One person carries a 4.1 kg benchtop pump in one hand by this handle, which stands on the flat roof of its case. The roof is 1.2 mm sheet with two 4.5 mm holes 89 mm apart, reached from inside, and the handle may rise at most 50 mm above it. Four fingers, about 80 mm across, go underneath; a jerk while lifting pulls up with 160 N, four times the weight. It is wiped with 70% ethanol every day, and 3,000 are needed a year.

Four fingers must fit under the handle, and it must hold 160 N on two points 89 mm apart. It is die-cast in zinc: at 3,000 a year the die pays, the arch comes out in its final shape, and the feet can be tapped directly. Nickel plating protects it from daily wiping.

The opening is 80 mm long and 32.5 mm high in the middle, and lower at its rounded ends. The fingers of a large hand are about 20 mm thick, and need some 30 mm to slip under and curl round the grip. A handle 22 mm high would leave them only 18.5 mm, so this one rises 36 mm, which is still well inside the 50 mm allowed.

The grip is 10.5 mm wide and 3.5 mm thick. Pulled at its middle, and with its ends taken as free to turn, it sees 160 × 89 / 4 / (10.5 × 3.5² / 6) = about 170 MPa, below the 220 MPa or so at which die-cast zinc yields.

Each foot is 9 mm long and has an M4 thread 8 mm deep, so screws come from inside the case and none show on top. Top and underside have 1° of draft, and 0.6 mm radii spare the fingers.

CAD program (OpenSCAD, mm):

```openscad
// Handle. Lies on its side, as it is cast: the feet stand on y = 0.

$fn = 96;

HANDLE_L = 98;
HANDLE_H = 36;
HANDLE_W = 10.5;
HANDLE_FOOT = 9;
HANDLE_T = 3.5;
HANDLE_R = 0.6;
HANDLE_TAP = 8;
HANDLE_PITCH = HANDLE_L - HANDLE_FOOT;
SIDES = [-1, 1];

DRAFT = 1;
ARC_STEPS = 24;
EDGE_STEPS = 8;
eps = 0.01;

function arc(x, y, r, a, b, steps) =
    [for (i = [0:steps]) let (t = a + (b - a) * i / steps) [x + r * cos(t), y + r * sin(t)]];

// Cambered arch with rounded shoulders, grown by d, its legs cut off at y = base
function arch(span, rise, camber, r, d, base) =
    let (
        top_r = (span * span / 4 + camber * camber) / (2 * camber),
        top_y = rise - top_r,
        x = span / 2 - r,
        y = top_y + sqrt(pow(top_r - r, 2) - x * x),
        a = atan2(y - top_y, x),
        top = arc(0, top_y, top_r + d, a, 180 - a, ARC_STEPS)
    )
    concat(
        [[span / 2 + d, base]],
        arc(x, y, r + d, 0, a, ARC_STEPS),
        [for (i = [1:ARC_STEPS - 1]) top[i]],
        arc(-x, y, r + d, 180 - a, 180, ARC_STEPS),
        [[-span / 2 - d, base]]
    );

// Section of the drafted wall with its rounded edges, as [growth, z] from the bottom up
edge_z = HANDLE_W / 2 - HANDLE_R;
edge_in = HANDLE_R / cos(DRAFT);
wall = concat(
    arc(-edge_z * tan(DRAFT) - edge_in, -edge_z, HANDLE_R, -90, -DRAFT, EDGE_STEPS),
    arc(edge_z * tan(DRAFT) - edge_in, edge_z, HANDLE_R, -DRAFT, 90, EDGE_STEPS)
);

// Skin over outlines of equal point count, outlines[i] lying at height zs[i]
module loft(outlines, zs) {
    n = len(outlines[0]);
    m = len(zs);
    polyhedron(
        points = [for (i = [0:m - 1]) for (p = outlines[i]) [p[0], p[1], zs[i]]],
        faces = concat(
            [[for (j = [0:n - 1]) j]],
            [[for (j = [n - 1:-1:0]) (m - 1) * n + j]],
            [for (i = [0:m - 2]) for (j = [0:n - 1])
                let (a = i * n + j, b = i * n + (j + 1) % n)
                each [[a, a + n, b + n], [a, b + n, b]]]
        ),
        convexity = 4
    );
}

module body() {
    loft([for (w = wall) arch(HANDLE_L, HANDLE_H, 4.5, 15, w[0], 0)],
         [for (w = wall) w[1]]);
}

module opening() {
    last = wall[len(wall) - 1];
    levels = concat(
        [[wall[0][0], wall[0][1] - eps]],
        wall,
        [[last[0], last[1] + eps]]
    );
    loft([for (w = levels)
             arch(HANDLE_L - 2 * HANDLE_FOOT, HANDLE_H - HANDLE_T, 3, 11, -w[0], -1)],
         [for (w = levels) w[1]]);
}

difference() {
    body();
    opening();
    for (i = SIDES)
        translate([i * HANDLE_PITCH / 2, -eps, 0])
            rotate([-90, 0, 0]) {
                cylinder(r = 2, h = HANDLE_TAP + eps);  // M4
                cylinder(r = 1.65, h = HANDLE_TAP + 2 + eps);
            }
}
```
